In a drone's plastic motor cup, one part must carry the motor on top and its speed controller underneath. From the motor's axis: the motor has four M3 threads on a 25 mm circle, at 45 degrees to the arm. The cup has four columns on a 50 mm circle at the same angles, with M3 screws that come up from below and enter this part by 4 mm. The controller, 34 x 24 x 10 mm, is centred 6 mm inboard, lies flat against the underside to shed its heat, and has M3 screws 16.5 mm to each side. The motor's leads come down 21 mm outboard. Thrust is 42 N, with about 2.4 N m of tilting moment when the aircraft pitches quickly. Spray gets in. The shop makes 480 a year.

Heat has to leave the controller through this part, so it is aluminium: 4 mm 7075-T6, laser cut, then drilled, countersunk and tapped in a jig, and anodised. The thickness gives the column screws their full 4 mm of thread. One column sees 10.5 N of thrust and up to 48 N from the tilting moment, when that acts across a diagonal. Over the 12.5 mm between motor screw and column, on an ear 9 mm wide, that makes 30 MPa, so strength isn't critical. The outline is an H. A 28 mm web carries motor and controller, and two bars, 44.4 mm long, reach the columns. Its open sides let the motor's leads pass down to the controller. The motor's screws are countersunk from below, so their heads lie flush and the controller meets flat metal over 25 of its 34 mm of length. Its own two screws go into tapped holes in the plate.

The part in CadQuery (millimetres):

```python
"""Motor plate."""

import math
import cadquery as cq

COLUMN_R = 25
MOTOR_PLATE_T, MOTOR_PLATE_WEB, MOTOR_PLATE_EAR = 4, 28, 9
ESC_X = -6
ESC_SCREWS_Y = 16.5
MOTOR_PCD = 25
CORNER_R = 3
M3_CLEAR = 3.4
M3_SINK = 6.8

span = COLUMN_R * math.sqrt(2)
plate = (  # z = 0 is the motor's seat
    cq.Workplane("XY")
    .rect(MOTOR_PLATE_WEB, span)
    .extrude(-MOTOR_PLATE_T)
    .pushPoints([(0, span / 2), (0, -span / 2)])
    .slot2D(span + MOTOR_PLATE_EAR, MOTOR_PLATE_EAR)
    .extrude(-MOTOR_PLATE_T)
)
plate = (
    plate.edges("|Z")
    .edges(
        cq.selectors.BoxSelector(
            (-MOTOR_PLATE_WEB / 2 - 0.1, -span / 2, -MOTOR_PLATE_T),
            (MOTOR_PLATE_WEB / 2 + 0.1, span / 2, 0),
        )
    )
    .fillet(CORNER_R)
)
plate = (
    plate.faces(">Z")
    .workplane(origin=(0, 0, 0))
    .polarArray(COLUMN_R, 45, 360, 4)
    .hole(3)
)
plate = (
    plate.faces(">Z")
    .workplane(origin=(0, 0, 0))
    .pushPoints([(ESC_X, ESC_SCREWS_Y), (ESC_X, -ESC_SCREWS_Y)])
    .hole(3)
)
plate = (
    plate.faces("<Z")
    .workplane(origin=(0, 0, 0))
    .polarArray(MOTOR_PCD / 2, 45, 360, 4)
    .cskHole(M3_CLEAR, M3_SINK, 90)
)

result = plate
```
